The plate presses a syringe barrel into a groove on a laboratory pump. It sits on the shoulder of a 6 mm post, whose M4 stub passes through it and takes a knob. The groove's middle lies 20.5 mm from the post's axis; it is a 120 degree V, 24 mm wide at the holder's flat top. Barrels are 6 to 35 mm across. A spring pulls the post down with 7 N when the plate lies on the holder, rising to 16 N at the full lift of 34 mm. The user lifts the plate and swings it aside about the post. A second plate works opposite, so this one must end less than 39 mm from the post's axis. It is wiped with 70% ethanol. Each pump has two, so 2,400 are made a year.

The thinnest barrel decides the underside. In a 120 degree groove a 6 mm barrel lies 0.5 mm below the holder's top, so a flat plate would close without touching it. I add a wedge 3 mm deep whose flanks run parallel to the groove's. The largest barrel then needs 33.8 mm of lift, just inside the 34 available.

The plate is 18.5 mm wide, 40 long and 3.2 thick, and reaches 35.5 mm from the post, which leaves 7 mm between the two plates. At the 4.1 mm post hole, 16 N on a 20.5 mm lever makes about 13 MPa. A 12 mm hole over the groove splits the wedge's tip into two pads.

I mill it from 6061 bar and anodise it. The wedge is open at both sides, so a cutter runs straight across. The upper edges get a 0.3 mm chamfer for the fingers.

CAD program (OpenSCAD, mm):

```openscad
// Clamp plate.

$fn = 96;

VEE_Y = 18.5;
VEE_ANGLE = 120;
VEE_SLOPE = tan(90 - VEE_ANGLE / 2);
POST_Y = 39;
PLATE_W = 18.5;
PLATE_L = 40;
PLATE_TAIL = 4.5;
PLATE_T = 3.2;
PLATE_R = 1.5;
PLATE_HOLE = 12;
WEDGE_W = 18;
WEDGE_H = 3;
CHAMFER = 0.3;
eps = 0.01;

reach = POST_Y - VEE_Y;
half = WEDGE_W / 2;
tip = half - WEDGE_H / VEE_SLOPE;

// Cylinder along z, from start to end.
module round_bar(d, start, end) {
    translate([0, 0, start])
        cylinder(d = d, h = end - start);
}

// Rounded plate with its top edge chamfered.
module plate() {
    translate([0, PLATE_L / 2 - PLATE_TAIL, 0])
        hull()
            for (x = [-1, 1], y = [-1, 1])
                translate([x * (PLATE_W / 2 - PLATE_R), y * (PLATE_L / 2 - PLATE_R), 0]) {
                    cylinder(r = PLATE_R, h = PLATE_T - CHAMFER);
                    translate([0, 0, PLATE_T - CHAMFER])
                        cylinder(r1 = PLATE_R, r2 = PLATE_R - CHAMFER, h = CHAMFER);
                }
}

// the wedge reaches into the groove for thin barrels
module wedge() {
    translate([0, reach, 0])
        rotate([90, 0, 90])
            linear_extrude(PLATE_W, center = true)
                polygon([
                    [-half, 0], [-tip, -WEDGE_H], [tip, -WEDGE_H], [half, 0],
                    [half, PLATE_T / 2], [-half, PLATE_T / 2]
                ]);
}

difference() {
    union() {
        plate();
        wedge();
    }
    translate([0, reach, 0]) {
        round_bar(PLATE_HOLE, -WEDGE_H - eps, PLATE_T + eps);
        translate([0, 0, PLATE_T - CHAMFER])
            cylinder(r1 = PLATE_HOLE / 2, r2 = PLATE_HOLE / 2 + CHAMFER + eps, h = CHAMFER + eps);
    }
    round_bar(4.1, -eps, PLATE_T + eps);
}
```
